- One of four small air pistons in a gripper, each pushing the tail of a finger; 4,000 a year. Datum: the gripper's axis, distances outward.
- Bore: 12 mm, anodised aluminium, flat floor at 5.5, true until 16.0. Neighbouring bores break in between 5.5 and 6.
- Finger: a greased cylindrical nose, 3.3 mm radius and 8 mm wide, touching at 12.2 when open and 16.3 when closed. Its contact wanders from 1 mm above the bore's centreline to 0.2 mm below.
- Seal: bought mini Y lip seal, 9 x 12 x 2.1, for a groove 9 mm across and 2.5 wide, lips toward the floor.
- Force: 57 N at 5 bar, 90 N at 8 bar. Speed about 40 mm/s.
- It must stay guided at both ends of its stroke.

Between the floor and the open finger there are 6.7 mm. I take 6.5, so the piston rests 0.2 clear of the floor. Acetal slides well on anodised aluminium and under the greased nose, and it is easily turned. At 4,000 a year I turn it from rod in one chucking, which keeps crown, skirt and groove true to each other and leaves no parting line on the lands.

The diameter is 11.9, for 0.1 mm of play in the bore. The seal groove starts 1.6 from the back, which leaves a land on each side of it. When closed, the front land ends just where the true bore does, so both lands still guide. That matters because the nose presses up to 1 mm off centre.

The crown is flat, so the nose can wander across it. The back has a 0.6 mm chamfer that leads the piston in and keeps it clear of its neighbours, and the crown's edge is broken by 0.3.

CAD program (CadQuery, mm):

```python
"""Piston. Its back is at z = 0, its crown on top."""

import cadquery as cq

EDGE_BREAK = 0.3
BORE_D = 12
PISTON_D = 11.9
PISTON_L = 6.5
PISTON_CONE = 0.6  # leads the piston in, and clears its neighbours
GROOVE_D, GROOVE_W = 9, 2.5  # JIS B 2406 P9, for a mini Y lip seal 9 x 12
GROOVE_FROM = 1.6

piston = (
    cq.Workplane("XY")
    .circle(PISTON_D / 2)
    .extrude(PISTON_L)
    .faces("<Z")
    .chamfer(PISTON_CONE)
    .faces(">Z")
    .chamfer(EDGE_BREAK)
)
groove = (
    cq.Workplane("XY")
    .workplane(offset=GROOVE_FROM)
    .circle(BORE_D / 2)
    .circle(GROOVE_D / 2)
    .extrude(GROOVE_W)
)

result = piston.cut(groove)
```
